Between a fuse clip and the customer's cable, this bar carries 160 A. All lengths run from its inner end. The first 11.5 mm lie inside the clip, on a flat floor 14 mm wide, and are welded there. Beyond that it rests on a plastic seat between cheeks 18.2 mm apart, which run from 14.8 to 34.1 mm. A countersunk ST3.5 screw with a 7 mm head holds it down at 15.8 mm, and an M8 bolt at 25.5 mm clamps a lug or bar up to 20 mm wide on its front face with 12 N m. Withdrawing a fuse lifts the inner end with up to 125 N. The housing's end wall is 40 mm away; 300,000 bars are made a year.

The bar is copper ETP, 4 mm thick, blanked from strip and silvered after welding.

Its tongue is 14 mm wide to fill the clip's floor: 56 mm², or 2.9 A/mm². Just past the clip it widens to 18 mm, and its straight flanks bear on the cheeks when the bolt is tightened. Beside the 8.5 mm bolt hole 38 mm² remain, which would mean 4.2 A/mm², but there the lug lies on the bar and shares the current.

A 20 mm lug reaches back over the screw, so the screw's head must sink below the face; the countersink is 8.6 mm across. A standard ST3.5 head is trimmed to about 7 mm at its rim, but its cone is as deep as if it ran out to 8.2 mm. In a countersink of 7.4 mm, sized for the rim, the head could stand 0.4 mm proud ((8.2 - 7.4) / 2) and hold the lug off the copper; 8.6 mm sinks it by 0.2 mm. Across the screw hole 51 mm² of copper remain, or 3.1 A/mm². The 3.8 mm screw hole is narrower than the copper is thick, a poor job for a punch, so it is drilled.

Lifting the inner end levers the bar about its outer end and puts about 210 N on the screw (125 x 31 / 18.3).

The part in OpenSCAD (millimetres):

```openscad
// Terminal. A flat bar, whose tongue lies on the floor of the jaws.

$fn = 96;
eps = 0.01;

PLAY = 0.2;
JAW_W = 11.5;
JAW_FOOT = 7;
PAD_W = 18;
PAD_T = 4;
PAD_FROM = JAW_W + PLAY;
PAD_TO = 34.5;
PAD_R = 2;
TERMINAL_SIDE = [
    [JAW_FOOT, 0],
    [JAW_FOOT, PAD_FROM],
    [PAD_W / 2, PAD_FROM + 2],
    [PAD_W / 2, PAD_TO]
];
TERMINAL = concat(
    TERMINAL_SIDE,
    [for (i = [len(TERMINAL_SIDE) - 1 : -1 : 0]) [-TERMINAL_SIDE[i][0], TERMINAL_SIDE[i][1]]]
);
SCREW_Y = 15.8;
SCREW_HEAD = 8.2;  // where the head's cone would run out; its rim is trimmed to about 7
SCREW_HOLE = 3.8;
BOLT_Y = 25.5;
BOLT_HOLE = 8.5;


// Rounds the outer corners of a polygon; inner ones stay sharp.
module outline(corners, r) {
    offset(r = r) offset(delta = -r) polygon(corners);
}


// A through hole with a 90 degree countersink at the top of the pad.
module screw_hole() {
    r = SCREW_HOLE / 2;
    head_r = SCREW_HEAD / 2 + PLAY;
    rotate_extrude()
        polygon([
            [0, -eps],
            [r, -eps],
            [r, PAD_T - (head_r - r)],
            [head_r + eps, PAD_T + eps],
            [0, PAD_T + eps]
        ]);
}


module terminal() {
    difference() {
        linear_extrude(PAD_T) outline(TERMINAL, PAD_R);
        translate([0, SCREW_Y, 0]) screw_hole();
        translate([0, BOLT_Y, -eps]) cylinder(h = PAD_T + 2 * eps, r = BOLT_HOLE / 2);
    }
}

terminal();
```
